An RF-fed sputter target needs an earthed cover on its wafer side, so that only silicon is sputtered and not the copper that holds it. Taking the target's upper face as datum, the silicon ring spans 125 to 141 mm in diameter and the copper 141 to 190 mm; 6 mm above lie the seats for this part, a ceramic ring of 165 to 205.7 mm that it must hold down and a steel ring of 206 to 236 mm with four M5 screws on a 222 mm circle. Plasma cannot burn in a gap of 2 mm, the stream through the target's bore must pass freely, and the part is taken out now and then to strip its film; it works in high vacuum, 10 a year.

Copper in the film would spoil it, so the joint between silicon and copper needs the narrowest gap. A land on the underside, 139 to 161 mm in diameter and 4 mm high, comes down to 2 mm from the target. It starts 1 mm inside the 141 mm joint and covers the first 10 mm of copper. It also ends 2 mm short of the ceramic, so the part drops in without touching it.

The rest is a flat disc, 236 mm across and 4 mm thick, which rests on the steel ring and holds the ceramic down. Four 5.5 mm holes take the screws.

The opening is 130 mm. That sets the edge 2.5 mm back from the target's bore, out of the straight path of the plasma.

Disc and land are turned in one piece from 304 hollow bar, so the land cannot shift. Stainless steel suits the vacuum and can be stripped of film and used again.

The part in FreeCAD (millimetres):

```python
"""Upper shield. The disc's underside is on z = 0, 6 above the target's upper face; the land reaches down from it."""

import FreeCAD as App
import Part
from FreeCAD import Vector
from math import cos, radians, sin

CLEAR = {3: 3.4, 4: 4.5, 5: 5.5, 6: 6.6, 8: 9, 10: 11, 12: 13.5}
TARGET_GAP = 6
SHIELD_D = 236
SHIELD_T = 4
SHIELD_CIRCLE = 222
DARK_SPACE, SHIELD_LAND = 2, (161, 139)  # lands over the bond line and the copper leave too narrow a gap for plasma
UPPER_SHIELD_BORE = 130


def polar(r, angle):
    return Vector(r * cos(radians(angle)), r * sin(radians(angle)), 0)


def circle(d, count):
    """A bolt circle, straddling the axes."""
    return [polar(d / 2, 180 / count + 360 * k / count) for k in range(count)]


def ring(outside, inside, length):
    return Part.makeCylinder(outside / 2, length).cut(Part.makeCylinder(inside / 2, length))


def shield_screws():
    """Four, at 45 degrees to x and y."""
    return circle(SHIELD_CIRCLE, 4)


def shield(inside, length):
    holes = [Part.makeCylinder(CLEAR[5] / 2, length, p) for p in shield_screws()]
    return ring(SHIELD_D, inside, length).cut(holes)


land = ring(*SHIELD_LAND, TARGET_GAP - DARK_SPACE)
land.translate(Vector(0, 0, DARK_SPACE - TARGET_GAP))

result = shield(UPPER_SHIELD_BORE, SHIELD_T).fuse(land).removeSplitter()
Part.show(result)
```
